Between a drone's propeller and its M5 lock nut goes one small part that protects the plastic.

- The hub is glass-filled nylon, with a flat top 16.8 mm across.
- The shaft is 5 mm and ends 9 mm above the hub's top. The nut is 6.2 mm high and 8 mm across flats, and the shaft must show at least 0.8 mm beyond it.
- Clamping force: about 700 N, kept up for months.
- It spins at up to 15,000 rpm, so it must be light and run true.
- Propellers are changed often, by hand.
- Four to an aircraft: 4,000 a year.

Under the nut alone, 700 N would bear on about 29 mm² of nylon, or 24 MPa, and the plastic would creep and loosen the joint. A washer 13 mm across spreads it over 112 mm²: 6 MPa.

The shaft leaves 9 - 6.2 - 0.8 = 2 mm for it. I make it 1.2 mm thick. In 6061-T6 it weighs about 0.3 g.

It is turned from bar, with bore and outside cut in the same holding so that they run true to each other, then parted off and tumbled. The 5.1 mm bore slides over the thread by hand. The upper face slopes down over the last 1.4 mm to an edge 0.4 mm thick, which takes weight from the rim and leaves no sharp corner for fingers.

The part in build123d (millimetres):

```python
"""Prop washer."""

from build123d import *

PROP_WASHER, WASHER_BORE = (13, 1.2), 5.1
WASHER_BEVEL = [(PROP_WASHER[0] / 2 - 1.4, PROP_WASHER[1]), (PROP_WASHER[0] / 2, 0.4)]


def turned(profile):
    """A solid of revolution about z from corners (radius, height)."""
    with BuildPart(mode=Mode.PRIVATE) as part:
        with BuildSketch(Plane.XZ) as section:
            with BuildLine():
                Polyline(*profile, close=True)
            make_face()
        revolve(section.sketch, Axis.Z)
    return part.part


r, t, bore = PROP_WASHER[0] / 2, PROP_WASHER[1], WASHER_BORE / 2

result = turned([(bore, t), *WASHER_BEVEL, (r, 0), (bore, 0)])
```
